An operator flips this short lever through 86° to pull a spring plunger out of its notch on a dividing head. It is fixed for good in a 24 mm shaft, in a radial hole 10 mm in diameter and 17 mm deep, and carries a bought 20 mm ball knob with an M6 thread 9 mm deep. The ball's centre must be at least 40 mm from the shaft's axis to keep the hand force near 35 N, and the ball must end within 62 mm of it. Allow for a 100 N knock on the ball, and for coolant and wet hands. Six hundred a year are needed.

The forces are small, so ease of turning and a clean surface decide. I turn the lever from free-cutting steel and plate it satin chrome against coolant and wet hands.

The seat is 16 mm long and knurled to 10.03 mm, so it presses into the 10 mm hole and needs no screw. A 12 mm shank gives a shoulder that stops it at the shaft's surface. The shank ends 37 mm from the shaft's axis, which puts the ball's centre at 45 mm and its end at 55 mm.

The M6 end is 8 mm long, 1 mm short of the knob's hole, so the knob seats on the shoulder. Its run-out groove is 4.4 mm in diameter and is the weakest place. A 100 N knock 8 mm away bends it at 800 / 8.4 = 96 MPa, which this steel stands.

The model, in FreeCAD:

```python
"""Index lever."""

import FreeCAD as App
import Part
from FreeCAD import Vector

PRESS = 0.03
PIVOT_D = 24
LEVER_D, LEVER_SEAT, LEVER_IN, LEVER_L, BALL_M, BALL_DEEP = 12, 10, 16, 37, 6, 9  # the seat is knurled
PITCH = {4: 0.7, 5: 0.8, 6: 1, 8: 1.25, 10: 1.5}  # ISO 261


def section(*corners):
    """The half section of a turned piece, from corners (diameter, z)."""
    points = [Vector(d / 2, 0, z) for d, z in corners]
    return Part.Face(Part.makePolygon(points + points[:1]))


def relief(m, pitch):
    """Diameter and width of the groove in which a thread runs out."""
    return m - 1.6 * pitch, 2 * pitch


def index_lever_section():
    start = PIVOT_D / 2 - LEVER_IN
    end = LEVER_L + BALL_DEEP - 1
    seat = LEVER_SEAT + PRESS
    seat_chamfer, thread_chamfer = 0.5, 0.8
    relief_d, relief_width = relief(BALL_M, PITCH[BALL_M])
    return section((0, start), (seat - 2 * seat_chamfer, start), (seat, start + seat_chamfer),
                   (seat, PIVOT_D / 2), (LEVER_D, PIVOT_D / 2),
                   (LEVER_D, LEVER_L), (relief_d, LEVER_L),
                   (relief_d, LEVER_L + relief_width), (BALL_M, LEVER_L + relief_width),
                   (BALL_M, end - thread_chamfer), (BALL_M - 2 * thread_chamfer, end), (0, end))


lever = index_lever_section().revolve(Vector(0, 0, 0), Vector(0, 0, 1), 360)

result = lever
Part.show(result)
```
